- Last gear before a robot's tool reducer: it turns the drive through 90 degrees, one to one. All distances are from the point where the two axes cross.
- Mate: a module 3 mitre gear with stub teeth, whose tooth count will follow this one.
- Reducer input: face at 34 mm, a 20 mm bore down to 44 mm, then an internal involute spline, module 0.8 with 19 teeth and a pressure angle of 20 degrees, down to 71 mm. An M6 screw from the far side draws the gear home.
- The gear enters through a 52 mm bore in the housing.
- Up to 20 N m at 2,970 rpm, both ways, in grease.
- Yearly need: 2,000.

The 52 mm bore limits the tooth count. Fifteen teeth of module 3 measure 48.4 mm over the tips; sixteen would leave only 0.3 mm a side. With a 9 mm face, 20 N m acts at a mean radius of 19.3 mm, which is about 1,040 N and roughly 110 MPa at the tooth root. Case-hardened 16MnCr5 carries that easily.

Gear and stem are one piece, so no joint lies between the teeth and the spline. A 26 mm hub ends at 34 mm and bears on the input's face. Next comes a 19.97 mm pilot, 8 mm long, which centres the gear. The spline, from 56 to 70 mm, only drives. The 13.1 mm neck between them lets the hob run out, and sees about 46 MPa in torsion.

The end is tapped M6. The blank is turned, the spline hobbed and the teeth milled; after hardening, the pilot is ground.

The model, in build123d:

```python
"""J6 bevel gear."""

import math
from collections import namedtuple
from itertools import count, pairwise
from build123d import *

EDGE = 0.5  # lead-in on turned edges
DRILL_POINT = 0.3  # of the diameter
PITCH = {3: 0.5, 4: 0.7, 5: 0.8, 6: 1, 8: 1.25, 10: 1.5, 12: 1.75, 16: 2, 20: 2.5, 33: 2}
CORE = {3: 2.5, 4: 3.3, 5: 4.2, 6: 5, 8: 6.8, 10: 8.5, 12: 10.2, 16: 14, 20: 17.5, 33: 31}
PRESSURE_ANGLE, BACKLASH = 20, 0.08
SPLINE_THINNING, SPLINE_ROOM = 0.06, 0.04  # a sliding fit: off the shaft's teeth, and on the hub's gaps
Round = namedtuple("Round", "outside inside grooves recesses", defaults=((), (), ()))  # steps (diameter or (from, to), z0, z1); recesses are grooves in the bore
Hole = namedtuple("Hole", "place d depth tap thread flat ream above", defaults=(0, 0, False, False, 0))
Spur = namedtuple("Spur", "module teeth z0 z1 backlash", defaults=(BACKLASH,))
Splines = namedtuple("Splines", "module teeth")  # involute
Bevel = namedtuple("Bevel", "module teeth face")  # mitre gear with stub teeth


def sin(angle):
    return math.sin(math.radians(angle))


def cos(angle):
    return math.cos(math.radians(angle))


def spaced(count, first=0):
    return tuple(first + 360 * k / count for k in range(count))


def frame(x_dir, z_dir):
    return lambda x=0, y=0, z=0: Plane((x, y, z), x_dir, z_dir).location


up = frame((1, 0, 0), (0, 0, 1))
fore = frame((0, 1, 0), (1, 0, 0))


def lift(z):
    return Pos(0, 0, z)


def spin(angle):
    return Rot(0, 0, angle)


def tapped(places, m, thread, above=0):
    return [Hole(p, CORE[m], thread + 2 * PITCH[m], m, thread, above=above) for p in places]


def tip_d(gear):
    return round(gear.module * (gear.teeth + 2), 1)


def hub_d(spline):
    """The bore that is broached."""
    return round(spline.module * (spline.teeth - 1.5), 1)


def splined(spline, z0, z1):
    return Spur(*spline, z0, z1, SPLINE_THINNING)


def run_out(teeth, z):
    """The neck between a spline and the shoulder at z, which clears the hob."""
    return (round(teeth.module * (teeth.teeth - 2.5) - 0.1, 1), *sorted((z, teeth.z0 if z < teeth.z0 else teeth.z1)))


J5_SPLINE = Splines(0.8, 41)
J6_SPLINE = Splines(0.8, 19)
J6_BEVEL = Bevel(3, 15, 9)
BEVEL_HUB_D = 26
BEVEL_DISH = (16, 20)
BEVEL_ADDENDUM, BEVEL_DEDENDUM, BEVEL_BACKLASH = 0.8, 1, 0.12
WHEEL_STEM = splined(J5_SPLINE, 108, 121)
FLANGE_HUB, FLANGE_PILOT, FLANGE_NECK, FLANGE_STEM = 34, 20, 42, splined(J6_SPLINE, 56, 70)


def outline(shape):
    """The half section (r, z) of a round piece, its outer corners broken: the outside upward, and the inside upward."""
    def side(steps):
        return [((d[k] if isinstance(d, tuple) else d) / 2, z) for d, *ends in steps for k, z in enumerate(ends)]

    def broken(points, way):
        points = [p for p, q in zip(points, [*points[1:], None]) if p != q]
        out = []
        for a, b, c in zip(points, points[1:], points[2:]):
            u, v = math.dist(a, b), math.dist(b, c)
            turn = way * ((b[0] - a[0]) * (c[1] - b[1]) - (b[1] - a[1]) * (c[0] - b[0])) / (u * v)
            if b[0] and turn > 0.99 and min(u, v) > 2.2 * EDGE and (a[0] == b[0] or b[0] == c[0]):
                out += [(b[0] + (p[0] - b[0]) * EDGE / w, b[1] + (p[1] - b[1]) * EDGE / w) for p, w in ((a, u), (c, v))]
            else:
                out.append(b)
        return out

    outer, inner = side(shape.outside), side(shape.inside)
    low, high = outer[0][1], outer[-1][1]
    inner = inner or [(0, low), (0, high)]
    inner = [(0, low), (0, inner[0][1])] * (inner[0][1] > low) + inner + [(0, inner[-1][1]), (0, high)] * (inner[-1][1] < high)
    return broken([inner[0], *outer, inner[-1]], 1), broken([outer[0], *inner, outer[-1]], -1)


def polygon(points, radius=0):
    with BuildSketch() as sketch:
        anticlockwise = sum(a[0] * b[1] - b[0] * a[1] for a, b in zip(points, [*points[1:], points[0]])) > 0
        Polygon(*points[:: 1 if anticlockwise else -1], align=None)
        if radius:
            fillet(sketch.vertices(), radius)
    return sketch.sketch.face()


def revolved(points, place=Pos(), edge=0, mode=Mode.ADD):
    half = polygon(points)
    add(place * Solid.revolve(Plane.XZ * (half.chamfer_2d(edge, edge, half.vertices()) if edge else half), 360, Axis.Z), mode=mode)


def rod(d, z0, z1, place=Pos(), mode=Mode.ADD):
    add(place * lift(z0) * Solid.make_cylinder(d / 2, z1 - z0), mode=mode)


def bore(d, z0, z1, place=Pos()):
    rod(d, z0, z1, place, Mode.SUBTRACT)


def prism(face, z0, z1, place=Pos(), mode=Mode.ADD):
    add(place * lift(z0) * Solid.extrude(face, (0, 0, z1 - z0)), mode=mode)


def turned(shape):
    outer, inner = outline(shape)
    revolved(outer + inner[::-1])
    for groove in shape.grooves:
        grooved(*groove)
    for recess in shape.recesses:
        bore(*recess)


def grooved(d, z0, z1):
    revolved([(d / 2, z0), (d / 2 + 3, z0), (d / 2 + 3, z1), (d / 2, z1)], mode=Mode.SUBTRACT)


def drill(holes):
    def tool(h):
        r = h.d / 2
        top = [(h.tap / 2, h.above), (h.tap / 2, -h.thread), (r, -h.thread)] if h.tap else [(r, h.above)]
        return h.place * Solid.revolve(Plane.XZ * polygon([(0, h.above), *top, (r, -h.depth), (0, -h.depth - (0 if h.flat else DRILL_POINT * h.d))]), 360, Axis.Z)

    for flat in (True, False):
        if tools := [tool(h) for h in holes if h.flat == flat]:
            add(tools, mode=Mode.SUBTRACT)


def key_outline(key):
    with BuildSketch() as sketch:
        SlotOverall(key.long, key.wide, rotation=90)
    return sketch.sketch.face()


def key_place(seat):
    return fore(seat.shaft / 2 - seat.key.sunk, 0, seat.z)


def keyseats(seats):
    for seat in seats:
        prism(key_outline(seat.key), 0, seat.key.high, key_place(seat), Mode.SUBTRACT)


def half_tooth(module, teeth, r, backlash):
    """Half the angle that an involute tooth takes at radius r, in degrees."""
    pitch = module * teeth / 2
    involute = lambda radius: math.tan(a := math.acos(min(pitch * cos(PRESSURE_ANGLE) / radius, 1))) - a
    return math.degrees((math.pi / 2 - backlash / module) / teeth + involute(pitch) - involute(r))


def spline_outline(spline):
    """The broach's section; a gap of the hub lies on +x."""
    pitch = spline.module * spline.teeth / 2
    flank = [(r, half_tooth(*spline, r, -SPLINE_ROOM)) for r in (hub_d(spline) / 2 - 0.1, pitch, pitch + 1.15 * spline.module)]
    return [(round(r * cos(a + side * half), 3), round(r * sin(a + side * half), 3)) for a in spaced(spline.teeth) for side in (-1, 1) for r, half in flank[::-side]]


def broach(spline, z0, z1):
    prism(polygon(spline_outline(spline)), z0, z1, mode=Mode.SUBTRACT)


def hob(gear):
    """Cuts the gaps of a spur gear or spline; a tooth stands on +x."""
    m, pitch = gear.module, gear.module * gear.teeth / 2
    root, start = pitch - 1.25 * m, max(pitch * cos(PRESSURE_ANGLE), pitch - 0.9 * m)
    gap = lambda r: 180 / gear.teeth - half_tooth(m, gear.teeth, r, gear.backlash)
    flank = [(r * cos(gap(r)), r * sin(gap(r))) for r in (start, pitch, pitch + 1.05 * m)]
    floor = [(root + 0.11 * m, flank[0][1] - 0.11 * m), (root, max(flank[0][1] - 0.42 * m, 0.05 * m))]
    side = [*floor[::-1], *flank]
    gaps = [[Vector(x, way * y, gear.z0).rotate(Axis.Z, a) for way in (-1, 1) for x, y in side[::way]] for a in spaced(gear.teeth, 180 / gear.teeth)]
    edges = []
    for points, (beyond, *_) in pairwise([*gaps, gaps[0]]):
        edges += [Edge.make_three_point_arc(*points[:3]), *(Edge.make_line(*ends) for ends in pairwise(points[2:-2])), Edge.make_three_point_arc(*points[-3:]), Edge.make_line(points[-1], beyond)]
    add(Solid.extrude(Face(lift(gear.z0) * Wire.make_circle(pitch + 2 * m), [Wire(edges)]), (0, 0, gear.z1 - gear.z0)), mode=Mode.SUBTRACT)


def bevel_point(gear, high, scale=1):
    """(r, z) from the apex, of a point that stands so high over the pitch cone at the heel."""
    pitch = gear.module * gear.teeth / 2
    return round(scale * (pitch + high * cos(45)), 2), round(scale * (pitch - high * cos(45)), 2)


def bevel_toe(gear):
    return 1 - gear.face / (gear.module * gear.teeth * cos(45))


def bevel_blank(gear, hub, stem, inside, grooves):
    """A mitre gear before its teeth are cut: hub and stem behind the heel, and the bore's steps (diameter, end) from the toe."""
    high, low, toe = BEVEL_ADDENDUM * gear.module, -BEVEL_DEDENDUM * gear.module, bevel_toe(gear)
    (r0, z0), (r1, z1), (r2, z2), (r3, z3) = bevel_point(gear, high, toe), bevel_point(gear, high), bevel_point(gear, low), bevel_point(gear, low, toe)
    ends = [z3, *(z for _, z in inside)]
    return Round([((2 * r0, 2 * r1), z0, z1), ((2 * r1, 2 * r2), z1, z2), (hub[0], z2, hub[1]), *stem], [((2 * r0 - 1, 2 * r3 - 1), z0, z3), *((d, a, b) for (d, _), (a, b) in zip(inside, pairwise(ends)))], grooves)


def bevel_flank(gear):
    """One side of a tooth gap at the heel, from root to tip: (across, high)."""
    m, teeth = gear.module, gear.teeth / cos(45)
    pitch = m * teeth / 2
    gap = lambda r: 180 / teeth - half_tooth(m, teeth, r, BEVEL_BACKLASH)
    flank = [(r * sin(gap(r)), r * cos(gap(r)) - pitch) for r in (max(pitch * cos(PRESSURE_ANGLE), pitch - 0.7 * m), pitch, pitch + m)]
    return [(flank[0][0], -BEVEL_DEDENDUM * m), *flank]


def bevel_teeth(gear):
    """Cuts the gaps of a mitre gear; a tooth stands on +x."""
    pitch = gear.module * gear.teeth / 2

    def section(scale):
        a, b = ([Vector(pitch + h * cos(45), side * t, pitch - h * cos(45)) * scale for t, h in bevel_flank(gear)] for side in (1, -1))
        return Wire([Edge.make_line(b[0], a[0]), Edge.make_line(a[0], a[1]), Edge.make_three_point_arc(*a[1:]), Edge.make_line(a[3], b[3]), Edge.make_three_point_arc(*b[:0:-1]), Edge.make_line(b[1], b[0])])

    cutter = Solid.make_loft([section(bevel_toe(gear) - 0.06), section(1.06)], ruled=True)
    add([spin(a) * cutter for a in spaced(gear.teeth, 180 / gear.teeth)], mode=Mode.SUBTRACT)


def round_piece(shape, holes=(), seats=(), teeth=None, socket=None):
    with BuildPart() as piece:
        turned(shape)
        drill(holes)
        keyseats(seats)
        if teeth:
            hob(teeth)
        if socket:
            broach(*socket)
    return piece.part


J6_BEVEL_GEAR = bevel_blank(J6_BEVEL, (BEVEL_HUB_D, FLANGE_HUB), [(FLANGE_PILOT - 0.03, FLANGE_HUB, FLANGE_NECK), (tip_d(J6_SPLINE), FLANGE_NECK, FLANGE_STEM.z1)], [BEVEL_DISH], [run_out(FLANGE_STEM, FLANGE_NECK)])
J5_WHEEL_HOLES, J6_GEAR_HOLES = (tapped([up(z=stem.z1)], 6, 15) for stem in (WHEEL_STEM, FLANGE_STEM))
shape = J6_BEVEL_GEAR
gear = J6_BEVEL
spline = FLANGE_STEM
holes = J6_GEAR_HOLES
seats = ()

with BuildPart() as bevel:
    add(round_piece(shape, holes, seats, spline))
    bevel_teeth(gear)

result = bevel.part
```
